A reducer drives the rubber track of an orchard sprayer through a toothed steel ring, and this part joins the two with up to 400 N m and a track pull of 3,200 N. All positions are from the track's middle plane, outward positive. The reducer's splined shaft, ISO 14, 8 × 32 × 38, runs from a 45 mm shoulder at −28 to 35.5 mm and has an M12 thread in its end for a 56 mm washer; the ring is 15 mm thick, centred on 0, with a 60.4 mm bore and six 11 mm holes on an 84 mm circle for M10 × 30 bolts with 2 mm washers; a 50 × 80 × 16 mm support bearing sits at 20 to 36 mm. A fixed plate lies at −30 mm. Mud reaches everything, the ring wears out and is replaced, and 400 are needed a year.

The ring wears and this part should not, so it is a separate hub with a bolted flange. C45 is strong enough: on eight splines about 61 mm long and 2.7 mm deep, 400 N m presses with only 17 MPa.

It is turned from a sawn blank:

- A 60 mm barrel centres the ring.
- Behind the ring stands a flange of 104 × 12 mm with six tapped M10 holes. The bolts have 13 mm left after ring and washer, so they fill the thread. The flange's back, at −19.5 mm, stays 10.5 mm off the fixed plate.
- The outer end steps down to a 50 mm journal, 16 mm long like the bearing. The end washer clamps the hub. The bearing's inner ring may be up to 0.12 mm narrower than the journal is long, so a press fit holds it, with the journal turned to k6, and the washer only stops it from creeping off.

The hub is 64 mm long, from the shaft's shoulder to 0.5 mm past its end, so the washer bears on the hub and not on the shaft. The splines are broached right through, with slots of 6.04 mm for a sliding fit, and leave 6 mm of wall under the journal. Zinc plating follows, with the fits masked.

The model, in build123d:

```python
"""Sprocket hub."""

import math
from build123d import *

BREAK = 0.5  # lead-in on turned edges
WHEEL_T = 15
SPLINES, SPLINE_MINOR, SPLINE_MAJOR, SPLINE_W = 8, 32, 38, 6  # ISO 14, 8 x 32 x 38
SPLINE_SLOT = SPLINE_W + 0.04
HUB_W, HUB_PILOT, HUB_FLANGE, HUB_BOLT_CIRCLE = (-28, 36), 60, (104, 12), 84
HUB_BEARING = (50, 80, 16)  # 6010-2RS, the support bearing: it takes half of the track's pull


def outline(points, inset=0, corner=0):
    """A polygon, moved in by inset, with round corners."""
    area = sum(a[0] * b[1] - a[1] * b[0] for a, b in zip(points, points[1:] + points[:1]))
    with BuildSketch() as flat:
        Polygon(*(points if area > 0 else points[::-1]), align=None)
        if inset:
            offset(amount=-inset, kind=Kind.INTERSECTION, mode=Mode.REPLACE)
        if corner:
            fillet(flat.vertices(), corner)
    return flat.sketch


def round_holes(holes):
    """Round holes as a sketch: {diameter: places}."""
    with BuildSketch() as flat:
        for d, places in holes.items():
            with Locations(*places):
                Circle(d / 2)
    return flat.sketch


def ring_of(count, diameter, start=0, about=(0, 0)):
    return [(about[0] + diameter / 2 * math.cos(a), about[1] + diameter / 2 * math.sin(a)) for a in (math.radians(start + 360 * k / count) for k in range(count))]


def turned(profile):
    """A solid of revolution about z from its half section (r, z)."""
    with BuildPart() as part:
        revolve(Plane.XZ * outline(profile), Axis.Z)
    return part.part


def broken(r, z, dr, dz, by=BREAK):
    """A chamfered corner at (r, z) as two points, first the one on the end face; dr and dz point into the metal."""
    return [(r + dr * by, z), (r, z + dz * by)]


HUB_BOLTS = ring_of(6, HUB_BOLT_CIRCLE, 30)
HUB_JOURNAL_W = HUB_W[1] - HUB_BEARING[2]


def spline_teeth(width, tip):
    with BuildSketch() as flat:
        with PolarLocations(tip, SPLINES):
            Rectangle(tip / 2, width, align=(Align.MAX, Align.CENTER))
    return flat.sketch


(inner, outer), bore, pilot, flange, journal = HUB_W, SPLINE_MINOR / 2, HUB_PILOT / 2, HUB_FLANGE[0] / 2, HUB_BEARING[0] / 2
face, back = -WHEEL_T / 2, -WHEEL_T / 2 - HUB_FLANGE[1]
with BuildPart() as hub:
    add(turned([*broken(bore, inner, 1, 1)[::-1], *broken(pilot, inner, -1, 1), (pilot, back), *broken(flange, back, -1, 1),
                *broken(flange, face, -1, -1)[::-1], (pilot, face), *broken(pilot, HUB_JOURNAL_W, -1, -1, 1)[::-1], (journal, HUB_JOURNAL_W),
                *broken(journal, outer, -1, -1, 1)[::-1], *broken(bore, outer, 1, -1)]))
    extrude(Plane.XY.offset(inner) * spline_teeth(SPLINE_SLOT, SPLINE_MAJOR / 2), amount=outer - inner, mode=Mode.SUBTRACT)
    extrude(Plane.XY.offset(back) * round_holes({10: HUB_BOLTS}), amount=HUB_FLANGE[1], mode=Mode.SUBTRACT)

result = hub.part
```
